Please design the latch hook for a thermal cycler's lid. Positions are from its pivot axis, with the lid latched.

- **Pivot:** 4 mm pin, between lugs 22.8 mm apart.
- **Catch:** fixed 3 mm cross pin, 45.4 mm below and 3 mm in front. It crosses a pocket 25 mm wide, from 6.3 mm in front to 7.3 mm behind and 57.9 mm deep, where spills may collect. The lid can be pushed 2.9 mm lower.
- **Button:** its two bosses end 7 mm behind the axis, 9.4 and 20.4 mm below. It reaches 27 mm below the axis and stops the hook's forward swing.
- **Spring:** pushes forward with 11 N, 9 mm behind and 20.4 mm below.
- **Rear stop:** 11.2 mm behind, 22.4 mm below.

The closing lid must latch by itself. A press inside then lifts it, and the hook holds 66 to 152 N. Under that load a 50 N push on the button must not free it; unloaded, 20 N must. Yearly need: 3,000.

The hard demand is to resist a 50 N push at the lowest load, 66 N. With flat teeth and friction of 0.2, the button would yield at 66 x (0.2 x 47 - 3)/27 = 16 N, or 24 N with the spring's help. So the teeth are raked by 30 degrees, with the tip higher than the root. Even without friction that holds 66 x (47 x tan 30° - 3.7)/27 = 57 N. The price is a forward thrust, which the button must take.

With no load, the tips lie level with the catch pin's underside and swing out freely. The stop allows 5.5 degrees, which moves them back 4.5 mm. The teeth are only 3.25 mm deep. Below each tooth a sloping edge rides over the catch pin as the lid closes and pushes the hook back.

The hook is laser-cut from 2 mm stainless 304, since spills can reach it, and bent into a channel 22 mm wide. Two cheeks share the load. The web between them carries the button in front and takes the spring behind.

The model, in FreeCAD:

```python
"""Hook, as latched. Its pivot axis is not the origin, but runs along x at y = 17, z = 225.4; y points back and z up."""

import math
import FreeCAD as App
import Part
from FreeCAD import Vector

CLEAR = 3.2
STEEL = 1.5
LEDGE_Z = 183
KEEPER_D = 3
KEEPER_Y = 14
KEEPER_Z = LEDGE_Z - STEEL - KEEPER_D / 2
BRIDGE_Z = 227.5
PIN_D = 4
KNUCKLE_R = 2.1
LATCH_Y = 17
LATCH_Z = BRIDGE_Z - KNUCKLE_R
HOOK_X, HOOK_T, WEB_Y, WEB_Z, BITE, RAKE = 11, 2, 26, (202, 220), 3.25, 30
BUTTON_SCREWS = (205, 216)


def rounded_block(x, front, back, radius):
    """Block as high as the web, with its two upright edges at the back rounded."""
    block = Part.makeBox(2 * x, back - front, WEB_Z[1] - WEB_Z[0], Vector(-x, front, WEB_Z[0]))
    edges = [e for e in block.Edges
             if abs(e.CenterOfMass.y - back) < 0.01 and abs(e.CenterOfMass.x) > x - 0.01]
    return block.makeFillet(radius, edges)


def wall_holes(y, d, places):
    return [Part.makeCylinder(d / 2, 3 * STEEL, Vector(x, y - 1.5 * STEEL, z), Vector(0, 1, 0)) for x, z in places]


THROAT = KEEPER_Y + KEEPER_D / 2 + 0.1

# A channel with two hooked cheeks. Their teeth are raked, so that the button is locked while the press lifts the lid
barb, flat = KEEPER_Z - KEEPER_D / 2, WEB_Y - 2 * HOOK_T
root = barb - BITE * math.tan(math.radians(RAKE))
web = WEB_Y - HOOK_T / 2

# Sheet bent to an inside radius of one thickness
channel = rounded_block(HOOK_X, flat - 1, WEB_Y, 2 * HOOK_T).cut(
    rounded_block(HOOK_X - HOOK_T, flat - 1, WEB_Y - HOOK_T, HOOK_T))

# The sloping front edge of the cheek runs into the round eye here
eye_r = 4
slope = 2 * math.atan((THROAT - (LATCH_Y - eye_r)) / (LATCH_Z - WEB_Z[0]))
eye_start = Vector(0, LATCH_Y - eye_r * math.cos(slope), LATCH_Z - eye_r * math.sin(slope))
eye_top = Vector(0, LATCH_Y, LATCH_Z + eye_r)
eye_end = Vector(0, LATCH_Y + eye_r, LATCH_Z)

points = [eye_start] + [Vector(0, y, z) for y, z in (
    (THROAT, WEB_Z[0]), (THROAT, root), (THROAT - BITE, barb), (THROAT - BITE, barb - 1),
    (THROAT + 2.1, barb - 7.5), (THROAT + 2.7, barb - 7.5), (THROAT + 3.3, root),
    (flat - 1, WEB_Z[0]))] + [eye_end]
outline = Part.makePolygon(points).Edges + [Part.Arc(eye_end, eye_top, eye_start).toShape()]
profile = Part.Face(Part.Wire(outline))
cheeks = [profile.translated(Vector(x, 0, 0)).extrude(Vector(HOOK_T, 0, 0)) for x in (HOOK_X - HOOK_T, -HOOK_X)]

hook = channel.multiFuse(cheeks).removeSplitter()
pin_hole = Part.makeCylinder(PIN_D / 2 + 0.1, 2 * HOOK_X + 2, Vector(-HOOK_X - 1, LATCH_Y, LATCH_Z), Vector(1, 0, 0))
hook = hook.cut([pin_hole] + wall_holes(web, CLEAR, [(0, z) for z in BUTTON_SCREWS]))

result = hook.removeSplitter()
Part.show(result)
```
